- Job: the fixed column of a scribing head. It guides a spindle inside and carries two dials and a hub outside.
- Datum: top face of the carriage plate, which is 8 mm thick with a 7 mm hole. An M7 x 0.5 nut, 2 mm thick, goes underneath.
- Spindle: 3.97 mm, slides.
- Upper dial: stainless, M7 x 0.5, 12.5 mm long. Its underside stops at 1.5 mm above datum and climbs to 7 mm.
- Lower dial: stainless, M7 x 0.5. Its top runs from 10 to 18 mm below datum. The sleeve must end less than 27 mm below datum.
- Hub: 6.00 mm bore, 20 mm long, slides and is greased. Its underside runs from 14.5 to 20 mm above datum.
- Load: 20 N sideways from the hand, through the hub, acting 59 mm above datum. It must not pinch the spindle.
- 300 a year; wiped with alcohol.

Everything here is concentric, so it is one turned piece. The dials are stainless, and stainless threads on stainless tend to gall. The sleeve is therefore 42CrMo4, nickel-plated against rust.

A hexagon collar, 10 mm across flats and 1.5 mm thick, sits on the plate and stops the upper dial. Below it a 6.97 mm shank centres the sleeve. The lower thread starts 6 mm down, inside the plate, so the nut can pull tight. It ends at 26 mm, which leaves the lower dial 8 mm of thread at its lowest.

Above the upper thread a 5.97 mm journal runs up to 34 mm. The hub keeps 14 mm of it at full height.

The bore is 4.0 mm along the lower 37 mm, which guides the spindle. The upper 23 mm is opened to 4.2 mm, so a sleeve bent by the hand stays clear. At the 6.2 mm thread relief, 20 x 57 Nmm gives about 59 MPa, low for this steel.

The model, in build123d:

```python
"""Sleeve. Origin: under its collar."""

from build123d import *

BREAK = 0.3  # broken edges
FIT = 0.03  # play of the hubs' greased bearings, taken off the shaft
THREAD = 7
SPINDLE_BORE = 4
COLLAR_AF = 10
COLLAR_T = 1.5
SLEEVE_UP = 13.5
SLEEVE_DOWN = 26
JOURNAL_D, JOURNAL_TOP = 6, 34  # carries the hubs, so that the hand's force passes the spindle by
JOURNAL_BORE, JOURNAL_BORE_DEEP = 4.2, 23  # clear of the spindle where the hand bends the sleeve
SHANK_D, SHANK_L, UNDERCUT_D, UNDERCUT_W = 6.97, 6, 6.2, 1.5
UP = (Align.CENTER, Align.CENTER, Align.MIN)


def end_edges(part, axis=Axis.Z):
    groups = part.edges().group_by(axis)
    return groups[0] + groups[-1]


with BuildPart() as sleeve:
    with Locations((0, 0, -SLEEVE_DOWN)):
        Cylinder(THREAD / 2, SLEEVE_DOWN + SLEEVE_UP, align=UP)
    chamfer(end_edges(sleeve), (THREAD - UNDERCUT_D) / 2)
    Cylinder((JOURNAL_D - FIT) / 2, JOURNAL_TOP, align=UP)
    chamfer(sleeve.edges().sort_by(Axis.Z)[-1], BREAK)
    with BuildSketch():
        RegularPolygon(COLLAR_AF / 2, 6, major_radius=False)
    extrude(amount=COLLAR_T)
    for z, d, length in ((-SHANK_L, SHANK_D, SHANK_L), (COLLAR_T, UNDERCUT_D, UNDERCUT_W)):  # shank, thread relief
        with BuildSketch(Plane.XY.offset(z)):
            Circle(THREAD)
            Circle(d / 2, mode=Mode.SUBTRACT)
        extrude(amount=length, mode=Mode.SUBTRACT)
    with Locations((0, 0, JOURNAL_TOP)):
        CounterBoreHole(SPINDLE_BORE / 2, JOURNAL_BORE / 2, JOURNAL_BORE_DEEP)

result = sleeve.part
```
